A magazine's disc moves on by one pot for each half turn of a drive shaft, which sits in a gearbox's hollow shaft. This part keeps the drive shaft in place and shows a sensor each half turn. Heights count from the hollow shaft's end.

- Hollow shaft: Ø25 inside, Ø40 outside, flush with a fixed Ø70 spigot around it.
- Drive shaft: ends 1 mm lower, with a central M6 thread and a 3 mm pin 8 mm off centre, which stands up to height 5. It must be drawn against its shoulder at the hollow shaft's far end.
- Inductive sensor, Ø12: points at the axis at height 13.5, its face 31 mm from the axis and 90° from the pin at rest. It switches on steel 1 mm away.
- The signal must last while the disc is locked, 15° to each side of rest.
- Speed 43 rpm; 600 a year.
- Fixed screws stand 36 mm from the axis, a guard at height 32.5.

This is a clamp washer and a two-lobed sensor target in one piece. Its Ø35 neck bears on the hollow shaft alone and lifts the lobes 6 mm clear of the fixed spigot. A screw through the Ø6.6 centre hole pulls on the drive shaft, and the 1 mm gap below makes sure that the shaft's shoulder seats first.

Above the neck a bar 20 mm wide and 60 mm long is left, with round ends that pass the sensor at 1 mm. At a radius of 30 mm the bar spans asin(10 / 30) = 19.5° to each side, which covers the 15° of lock. It reaches from height 6 to 20, so the whole Ø12 sensor face, from 7.5 to 19.5, looks at steel. The pin enters a Ø3.2 hole and fixes the lobes' angle. Drilled through all 20 mm, this hole would leave a wall of only 10 - 8 - 1.6 = 0.4 mm at the bar's flank, where the drill can break out. So it is blind. The mill cuts the flanks down to height 5.5, and there the hole's full width ends, which clears the pin's end by 5.5 - 5 = 0.5 mm. Only the drill's point goes higher, and it narrows away from the flank.

S235 bar is turned, so that the tips run true to the centre hole, and two cuts on the mill leave the lobes. Zinc plating protects it.

The model, in build123d:

```python
"""Counter flag. Clamps the driver in the hollow shaft; each of its two lobes counts one pot."""

from build123d import *

WORM_BORE = 25
FLAG_D = 60
FLAG_NECK = 6
FLAG_PIN = Pos(-8, 0, -7)
CUT = Mode.SUBTRACT
ON_BASE = (Align.CENTER, Align.CENTER, Align.MIN)
FACING = Plane.XZ  # sketches in x and z, as seen from the front


def block(x0, x1, y0, y1, z0, z1, mode=Mode.ADD):
    with Locations(((x0 + x1) / 2, (y0 + y1) / 2, (z0 + z1) / 2)):
        Box(abs(x1 - x0), abs(y1 - y0), abs(z1 - z0), mode=mode)


def boss(d, z0, z1, places=(Pos(),), mode=Mode.ADD):
    """A round boss from z0 to z1 along the axis of each place."""
    with Locations(*[p * Pos(0, 0, z0) for p in places]):
        Cylinder(d / 2, z1 - z0, align=ON_BASE, mode=mode)


def bore(d, z0, z1, places=(Pos(),)):
    boss(d, z0, z1, places, CUT)


def outline(points, radius=0):
    """A sketch through corners (u, v) or (u, v, radius)."""
    with BuildSketch(mode=Mode.PRIVATE) as sketch:
        with BuildLine():
            Polyline(*[p[:2] for p in points], close=True)
        make_face()
        for p in points:
            if r := p[2] if len(p) > 2 else radius:
                fillet(sketch.vertices().sort_by_distance((*p[:2], 0))[0], r)
    return sketch.sketch


def turned(points, mode=Mode.ADD, at=Pos()):
    """Revolves an outline of (diameter, z) about z."""
    revolve(at * (FACING * outline([(p[0] / 2, *p[1:]) for p in points])), Axis.Z.located(at), mode=mode)


def stepped(start, steps, lead=0.5):
    """A shaft from z = start through steps of (diameter, z where it ends), both ends chamfered."""
    points, z = [], start
    for d, end in steps:
        points, z = points + [(d, z), (d, end)], end
    first, last = steps[0][0], steps[-1][0]
    turned([(0, start), (first - 2 * lead, start), (first, start + lead), *points[1:-1], (last, z - lead), (last - 2 * lead, z), (0, z)])


with BuildPart() as flag:
    stepped(0, [(WORM_BORE + 10, FLAG_NECK), (FLAG_D, 20)])
    for side in (-1, 1):
        block(10 * side, 40 * side, -40, 40, FLAG_NECK - 0.5, 20, CUT)
    bore(6.6, 0, 20)
    bore(3.2, 0, FLAG_NECK - 0.5 - FLAG_PIN.position.Z, [FLAG_PIN])  # ends where the flanks begin; the drill's point is not drawn

result = flag.part
```
